- Holds one side of a half-rack rate controller in the instrument tower of a vacuum coater. Two controllers sit one above the other, 88.9 mm apart; each hangs from two ears only. 120 a year.
- Datum: the controller's middle, and the front face of the tower's rails.
- Controller: 203 mm wide, 2.6 kg, centre of mass about 145 mm behind the rail face. Each side has two M4 threads, 50 mm apart in height, 30 mm behind the rail face.
- Its front frame is 208 mm wide and 88 mm high; the back of that frame is 2 mm in front of the rail face.
- Rails: inner edge 108.5 mm from the middle, M5 threads at 117.5 mm, 76.2 mm apart in height.
- The tower's front surround begins 125 mm from the middle.
- Visible from the front; indoor air.

The ear bridges the gap between a controller 203 mm wide and rail threads 235 mm apart. It is an angle of 2 mm aluminium 5052-H32, laser-cut, bent to a 2 mm inside radius and powder coated black.

- **2 mm thick:** exactly the space between the rail and the controller's front frame.
- **Front flange:** it ends 124 mm from the middle, 1 mm short of the surround.
- **Side leg:** it runs 45 mm back, past the controller's threads at 30 mm, and passes inside the rail with 5 mm to spare.
- **88 mm high:** leaves 0.9 mm between the two controllers' ears.
- **Strength:** the overhung controller loads each ear with 2.6 × 9.81 × 145 / 2 = 1,850 N mm, or 24 N at each rail screw. At the bend that gives 24 × 14 / (44 × 2² / 6) = 11 N/mm².

The holes are symmetrical about mid-height, so the same piece turned over fits the other side.

The model, in OpenSCAD:

```openscad
// Rack ear. About its controller's middle; the rail's face is z = 0.

$fn = 96;

CLEAR = [[3, 3.4], [4, 4.5], [5, 5.5], [6, 6.6], [8, 9], [10, 11]];
RACK_X = 117.5;
RACK_PANEL_W = 248;
RACK_EAR_PITCH = 76.2;
EAR_T = 2;
EAR_D = 45;
EAR_SCREWS = [[-25, -30], [25, -30]];
CONTROLLER_W = 203;
CONTROLLER_H = 88;

side = CONTROLLER_W / 2;
eps = 0.01;

function arc(middle, r, from, to, steps = $fn / 4) =
    [for (k = [0 : steps])
        let (a = from + (to - from) * k / steps)
        middle + r * [cos(a), sin(a)]];

// The section of the bent sheet, x across and y up; the inside radius is EAR_T.
module section() {
    bend = [side + 2 * EAR_T, -EAR_T];
    polygon(concat(
        [[RACK_PANEL_W / 2, EAR_T]],
        arc(bend, 2 * EAR_T, 90, 180),
        [[side, -EAR_D], [side + EAR_T, -EAR_D]],
        arc(bend, EAR_T, 180, 90),
        [[RACK_PANEL_W / 2, 0]]
    ));
}

difference() {
    rotate([90, 0, 0])
        linear_extrude(CONTROLLER_H, center = true)
            section();

    // Rack screws
    for (y = [-RACK_EAR_PITCH / 2, RACK_EAR_PITCH / 2])
        translate([RACK_X, y, -eps])
            cylinder(d = lookup(5, CLEAR), h = EAR_T + 2 * eps);

    // Controller screws
    for (p = EAR_SCREWS)
        translate([side - eps, p[0], p[1]])
            rotate([0, 90, 0])
                cylinder(d = lookup(4, CLEAR), h = EAR_T + 2 * eps);
}
```
